The clamp of a hand plane is tightened by a screw turned between finger and thumb, and that screw is yours. It runs in a 1/4-20 thread in an iron cap and pushes on the flat of a hardened cutter.

Take the cutter's face as zero: the cap's thread begins 1 mm above it and ends at 8 mm. A hard finger grip is 1 N m, and we need at least 1,000 N at the tip from it. The tip must not drag the cutter out of its setting as it tightens. The screw leans forward at 45°. A wall stands 13 mm to the right of its axis, and the wall's top is level with the tip, so keep knuckles clear of it. The plane is handled with damp hands. Quantity: 3,000 a year.

A small tip does two jobs here. Tapered to 2.5 mm, it has little friction radius, so it hardly drags the cutter and wastes little torque. With friction of 0.15, 1 N m / 0.81 mm gives 1,230 N.

The knob is 17.5 mm across, which asks for 57 N each from finger and thumb at 1 N m. A diamond knurl, 0.4 mm deep, gives grip to damp fingers. The knob's underside stands 18 mm from the tip: 10 mm above the cap, and high enough for the whole knob to lie above the wall's top.

It is turned in one piece from free-cutting steel bar, which suits the threading and knurling, and nickel plated against damp hands. The thread stops 2 mm short of the knob, to give the threading tool its run-out.

The part in CadQuery (millimetres):

```python
"""Thumbscrew. Runs in the lever cap; its tip bears on the cutter."""

import cadquery as cq

THUMB_D = 6.35
THUMB_L = 18
POINT_D, POINT_L = 2.5, 1.1  # a small point turns easily and doesn't drag the cutter
KNOB_D, KNOB_H, KNOB_CHAMFER, KNURL_DEPTH, KNURL_TEETH, KNURL_ANGLE = 17.5, 6.5, 0.7, 0.4, 28, 30

screw = (
    cq.Workplane("XZ")
    .polyline([
        (0, 0),
        (POINT_D / 2, 0),
        (THUMB_D / 2, POINT_L),
        (THUMB_D / 2, THUMB_L),
        (KNOB_D / 2 - KNOB_CHAMFER, THUMB_L),
        (KNOB_D / 2, THUMB_L + KNOB_CHAMFER),
        (KNOB_D / 2, THUMB_L + KNOB_H - KNOB_CHAMFER),
        (KNOB_D / 2 - KNOB_CHAMFER, THUMB_L + KNOB_H),
        (0, THUMB_L + KNOB_H),
    ])
    .close()
    .revolve(360, (0, 0, 0), (0, 1, 0))
)

# diamond knurl: a left-hand and a right-hand set of V grooves
for lean in (KNURL_ANGLE, -KNURL_ANGLE):
    groove = (
        cq.Workplane("XY")
        .box(1, 1, 1.4 * KNOB_H, centered=(False, False, True))
        .rotate((0, 0, 0), (0, 0, 1), -45)
        .rotate((0, 0, 0), (1, 0, 0), lean)
        .val()
    )
    grooves = (
        cq.Workplane("XY", origin=(0, 0, THUMB_L + KNOB_H / 2))
        .polarArray(KNOB_D / 2 - KNURL_DEPTH, 0, 360, KNURL_TEETH)
        .eachpoint(lambda loc: groove.moved(loc), useLocalCoordinates=True)
    )
    screw = screw.cut(grooves)

result = screw
```
